In the first stage of a robot reducer, one central pinion turns three cranks. This gear sits on a crank. Heights count from the pinion teeth's lower face.

Given:
- pinion with 20 teeth, module 1.75, 20° pressure angle, teeth from 0 to 7.5, centre distance 42 mm
- speed to drop by 20:28
- crank with a JIS 15 x 10 x 1.25 spline, one gap of it in line with a flat on the crank's rear end, 90° round from the front throw; 1 mm circlips at -1 to 0 and at 5 to 6 hold the gear
- a pocket 65 mm wide round the crank, its floor at -0.5 and its open side at 11

Asked:
- 6 N m at rating, 15 N m at starts, 30 N m in an emergency stop
- play that adds no more than a third of an arcminute at the output, after a further reduction of 40
- all three cranks in phase: the fitter must see how each gear goes on
- 9,000 a year, in grease; we can't grind teeth

The ratio and centre distance settle 28 teeth at module 1.75. The face is 6 mm wide. At rating the tooth force is 6/0.0245 = 245 N, and the root sees 245/(6 x 1.75 x 0.35) = 67 MPa, rising to about 330 MPa in an emergency stop. That calls for a case-hardened tooth with a tough core, so the gear is 16MnCr5: turned from bar, broached, hobbed and carburised.

Unground teeth distort a little, so each is thinned by 0.04 mm. With the pinion's teeth thinned alike, that is 0.08/24.5/40 rad = 0.28 arcminute at the output, within the allowance.

A recess 1 mm deep takes the outer circlip, so the gear's full width still meets the pinion. In its floor, at radius 8.2 mm, is a dimple of 1.5 mm in line with a tooth of the splined bore. Spline and teeth are cut from it, so when all three dimples face the same way as their cranks' flats, the cranks are in phase.

The part in FreeCAD (millimetres):

```python
"""Spur gear."""

import math

import FreeCAD as App
import Part
from FreeCAD import Vector

DRILL_POINT = 140
PRESSURE_ANGLE = 20
MODULE = 1.75
BACKLASH = 0.04  # off each tooth; the teeth are hobbed and carburised, not ground
ROOT_R = 0.65
GEAR_TEETH, GEAR_D, GEAR_W = 28, 52, 6
RECESS_D, RECESS_FLOOR_D, RECESS_DEPTH = 29.5, 27.5, 1
DIMPLE_R, DIMPLE_D, DIMPLE_DEPTH = 8.2, 1.5, 0.3  # each gear's timing mark, under its circlip
SPLINE_MODULE, SPLINE_TEETH = 1.25, 10
SPLINE_MAJOR_D, SPLINE_MINOR_D = 15, 12.5
SPLINE_SHIFT, SPLINE_THINNING = 1.05, 0.23  # together they give the standard's tooth thickness
TIMING_ANGLE = 90  # from the front throw to the flat, to a gap of the spline and to the gear's dimple
GEAR_CLOCK = 180 / GEAR_TEETH  # a spline tooth points at a gap of its gear
ORIGIN, Z_AXIS = Vector(0, 0, 0), Vector(0, 0, 1)


def polar(radius, degrees, z=0):
    return Vector(radius * math.cos(math.radians(degrees)), radius * math.sin(math.radians(degrees)), z)


def drilling(d, depth):
    """A blind hole down from z = 0, with the drill's point."""
    point = d / 2 / math.tan(math.radians(DRILL_POINT / 2))
    corners = [(0, 0), (d / 2, 0), (d / 2, -depth), (0, -depth - point), (0, 0)]
    section = Part.Face(Part.makePolygon([Vector(x, 0, z) for x, z in corners]))
    return section.revolve(ORIGIN, Z_AXIS, 360)


def flank(module, teeth, shift, thinning, root_d, tip_d):
    """One side of an involute tooth from root to tip, as (radius, degrees from the tooth's middle)."""
    alpha = math.radians(PRESSURE_ANGLE)
    base = module * teeth / 2 * math.cos(alpha)
    at_base = (math.pi / 2 + 2 * shift * math.tan(alpha) - thinning / module) / teeth + math.tan(alpha) - alpha
    low = max(base, root_d / 2)
    radii = [low + (tip_d / 2 - low) * k / 4 for k in range(5)]
    return [(r, math.degrees(at_base - math.tan(math.acos(base / r)) + math.acos(base / r))) for r in radii]


def root_fillet(curve, root_d, root_r):
    """The fillet's centre and the flank's parameter where it touches, for the flank on the +y side."""
    low, high = curve.FirstParameter, curve.LastParameter
    for _ in range(60):
        u = (low + high) / 2
        along = curve.tangent(u)[0]
        centre = curve.value(u) + Vector(-along.y, along.x, 0) * root_r
        if centre.Length < root_d / 2 + root_r:
            low = u
        else:
            high = u
    return centre, u


def toothed(module, teeth, shift, thinning, root_d, tip_d, root_r=0):
    """The outline of a gear or spline, with a tooth on +x."""
    side, pitch = flank(module, teeth, shift, thinning, root_d, tip_d), 360 / teeth
    if side[0][0] > root_d / 2:
        side = [(root_d / 2, side[0][1])] + side
    curve = Part.BSplineCurve()
    curve.interpolate([polar(r, a) for r, a in side])
    start, foot = curve.FirstParameter, side[0][1]
    falling = []
    if root_r:
        centre, start = root_fillet(curve, root_d, root_r)
        foot = math.degrees(math.atan2(centre.y, centre.x))
        on_root, on_flank = polar(root_d / 2, foot), curve.value(start)
        middle = centre + (on_root + on_flank - centre * 2).normalize() * root_r
        falling = [Part.Arc(on_root, middle, on_flank).toShape()]
    falling = [curve.toShape(start, curve.LastParameter)] + falling
    rising = [edge.mirror(ORIGIN, Vector(0, 1, 0)) for edge in falling[::-1]]

    tip_angle = side[-1][1]
    tip = Part.Arc(polar(tip_d / 2, -tip_angle), polar(tip_d / 2, 0), polar(tip_d / 2, tip_angle)).toShape()
    root = Part.Arc(
        polar(root_d / 2, foot), polar(root_d / 2, pitch / 2), polar(root_d / 2, pitch - foot)
    ).toShape()
    tooth = rising + [tip] + falling + [root]
    edges = [edge.rotated(ORIGIN, Z_AXIS, k * pitch) for k in range(teeth) for edge in tooth]
    return Part.Face(Part.Wire(edges))


def gear_outline(teeth, tip_d):
    return toothed(MODULE, teeth, 0, BACKLASH, MODULE * (teeth - 2.5), tip_d, ROOT_R)


def spline_bore(major_d):
    return toothed(SPLINE_MODULE, SPLINE_TEETH, SPLINE_SHIFT, SPLINE_THINNING, SPLINE_MINOR_D, major_d)


DIMPLE_SPOT = polar(DIMPLE_R, GEAR_CLOCK + TIMING_ANGLE, GEAR_W - RECESS_DEPTH)

gear = gear_outline(GEAR_TEETH, GEAR_D).extrude(Vector(0, 0, GEAR_W))
recess = Part.makeCone(RECESS_FLOOR_D / 2, RECESS_D / 2, RECESS_DEPTH, Vector(0, 0, GEAR_W - RECESS_DEPTH))
gear = gear.cut(recess)
bore = spline_bore(SPLINE_MAJOR_D).rotated(ORIGIN, Z_AXIS, GEAR_CLOCK)
gear = gear.cut(bore.extrude(Vector(0, 0, GEAR_W)))
gear = gear.cut(drilling(DIMPLE_D, DIMPLE_DEPTH).translated(DIMPLE_SPOT))

result = gear
Part.show(result)
```
